A small engine's tailpipe has to be joined to its muffler so that it can be taken off again.
- The muffler has a flat pad, 68 x 38 mm, with a 22.4 mm outlet in its middle.
- Two M6 threads lie 24 mm to either side of the outlet; socket-head screws with 10 mm heads go in them.
- The tailpipe is stainless, 25.4 mm outside with a 1.5 mm wall. It weighs 0.2 kg and sticks out 200 mm without other support.
- Hot gas inside, rain and wet grass outside, and constant engine vibration.
- 300 a year.

The part has to carry the pipe, seal against the pad and survive heat with water, so it is 304, like the pipe it is welded to. Paint would burn off mild steel here.

It is laser-cut from 4.76 mm plate and needs no machining. That thickness keeps it flat against the pad while it is welded and when the pipe shakes.

The outline is drawn tight round three circles: 19 mm radius about the pipe and 9 mm about each screw. At 66 x 38 mm it stays on the pad. The pipe's hole is 25.7 mm, so the pipe slides through to the pad's face, and 6 mm of metal is left round it.

The screw holes are 6.6 mm. Between a screw's head and the pipe there are 6.3 mm, enough for the weld.

CAD program (FreeCAD, mm):

```python
"""Exhaust flange."""

import math
import FreeCAD as App
import Part
from FreeCAD import Vector

SIDES = (-1, 1)  # left, right
T_ARM = 4.76
CLEAR = {3: 3.4, 4: 4.5, 5: 5.5, 6: 6.6, 8: 9, 10: 11}
EXHAUST_SCREWS = 24
TAILPIPE = (25.4, 1.5)


def polar(radius, angle):
    return Vector(radius * math.cos(math.radians(angle)), radius * math.sin(math.radians(angle)), 0)


def holes(shape, d, places):
    return shape.cut([Part.makeCylinder(d / 2, T_ARM + 2, Vector(x, y, -1)) for x, y in places])


def round_of(discs):
    """The outline drawn tight round discs (x, y, radius), listed anticlockwise."""
    edges = []
    for (x, y, r), start, end, (x1, y1, r1) in wraps(discs):
        centre = Vector(x, y, 0)
        leaving = centre + polar(r, end)
        edges.append(Part.Arc(centre + polar(r, start), centre + polar(r, (start + end) / 2), leaving).toShape())
        edges.append(Part.LineSegment(leaving, Vector(x1, y1, 0) + polar(r1, end)).toShape())
    return Part.Face(Part.Wire(edges))


def wraps(discs):
    """Each disc with the angles at which a band meets and leaves it, and the next disc."""
    following = discs[1:] + discs[:1]
    leave = [math.degrees(math.atan2(b[1] - a[1], b[0] - a[0]) - math.acos((a[2] - b[2]) / math.dist(a[:2], b[:2]))) for a, b in zip(discs, following)]
    return [(a, leave[k - 1], leave[k - 1] + (leave[k] - leave[k - 1]) % 360, b) for k, (a, b) in enumerate(zip(discs, following))]


part = round_of([(-EXHAUST_SCREWS, 0, 9), (0, 0, 19), (EXHAUST_SCREWS, 0, 9), (0, 0, 19)]).extrude(Vector(0, 0, T_ARM))
part = holes(part, TAILPIPE[0] + 0.3, [(0, 0)])
part = holes(part, CLEAR[6], [(s * EXHAUST_SCREWS, 0) for s in SIDES])

result = part
Part.show(result)
```
